The elbow motor of our robot arm is a hollow stack of can, brake and encoder. It needs a rear closure that also steadies the cable tube running through it.

Datum: the motor's axis and the encoder's rear face, seen from behind. The encoder is Ø89, with a Ø44 recess 2.2 mm deep. Three M4 screws on Ø74, at 0°, 120° and 240°, clamp the stack from behind. A Ø39 collar on the motor shaft stands 6.5 mm out of the encoder and spins at up to 4,900 rpm.

The acetal tube is Ø27 and turns slowly, at 180°/s at most. A socket on the encoder, 20 mm wide and 33 to 42 mm from the axis, points backward at 180° and must stay free. A cable clip stands on an M4 post at (31, 15) mm.

One per robot, 300 a year.

The tube must run true to the motor, so the locating spigot and the tube's bore have to be concentric. That makes it a turned part, with both cut in one chucking. The material is aluminium 6061-T6, left bare.

The disc is Ø89 and 11 mm thick. A 2 mm spigot centres it in the encoder's recess. Behind the spigot, a Ø40 room clears the spinning collar by 0.5 mm all round and at its end. This leaves a web 4 mm thick, whose Ø27.3 bore guides the tube with 0.3 mm of play. That is enough for a slow, lightly loaded turn.

A notch 21 mm wide, open to the rim, lets the encoder's socket through with 0.5 mm on each side. Three Ø4.5 holes pass the clamping screws, and one M4 thread takes the clip's post.

The part in CadQuery (millimetres):

```python
"""End cap 85. Closes a frameless motor, and is the bearing for the far end of its guard tube.

The origin is on the motor's axis, 105 mm in front of the encoder's rear face, and z points forward.
Seen from behind, x points right and y down: the clip's post at (31, 15) is at x = 31, y = -15 here."""

import cadquery as cq

LEAD_IN = 0.5
PLAY = 0.03  # of a pilot in its H7 seat, off the shaft
CLEAR = 4.5  # for M4

TUBE = 27  # guard tube: outside
TUBE_PLAY = 0.3

# the frameless servo motor, with a hollow brake and encoder
CAN_D, CAN_BACK = 92, -73
BEARING_D = 47
TAIL = 34  # the rotor shaft under brake and encoder
BRAKE = 21
ENCODER = 11
PCD = 74
M = 4
LEAD_R = 37

SPIGOT = 2
HUB_WALL = 2.5
RUNNING_GAP = 0.5
CODE_COLLAR = 6.5
END_CAP_T, END_CAP_CLIP_X, MODULE_SOCKET = 11, 31, (9, 20, 18)  # the socket: deep, wide, high
CLIP_ARM = 15  # from the harness's middle to the clip's screw

front = CAN_BACK - BRAKE - ENCODER
back = front - END_CAP_T
floor = front - CODE_COLLAR - RUNNING_GAP
r = CAN_D / 2 - 1.5
pilot = BEARING_D / 2 - 1.5 - PLAY / 2  # can, brake, encoder and end cap centre each other by these
room = TAIL / 2 + HUB_WALL + RUNNING_GAP
bore = (TUBE + TUBE_PLAY) / 2
e = LEAD_IN

# (radius, z) corners
end_cap_profile = [
    (bore, back), (r - e, back), (r, back + e), (r, front),
    (pilot, front), (pilot, front + SPIGOT - e), (pilot - e, front + SPIGOT), (room, front + SPIGOT),
    (room, floor), (bore + e, floor), (bore, floor - e),
]

end_cap_face = cq.Plane(origin=(0, 0, back), xDir=(1, 0, 0), normal=(0, 0, 1))

# The notch that the socket on the encoder stands in, open to the outside
gap, reach = 0.5, 10
notch = (
    cq.Workplane(end_cap_face)
    .center(-LEAD_R - 0.5 - reach / 2, 0)
    .rect(MODULE_SOCKET[0] + 2 * gap + reach, MODULE_SOCKET[1] + 2 * gap)
    .extrude(END_CAP_T)
    .edges("|Z")
    .fillet(3 + gap)
)

# The three long screws, and the post of the cable clip
screws = cq.Workplane(end_cap_face).polarArray(PCD / 2, 0, 360, 3).circle(CLEAR / 2).extrude(END_CAP_T)
post = cq.Workplane(end_cap_face).center(END_CAP_CLIP_X, -CLIP_ARM).circle(M / 2).extrude(END_CAP_T)

cap = (
    cq.Workplane("XZ")
    .polyline(end_cap_profile)
    .close()
    .revolve(360, (0, 0, 0), (0, 1, 0))
    .cut(notch)
    .cut(screws)
    .cut(post)
)

result = cap
```
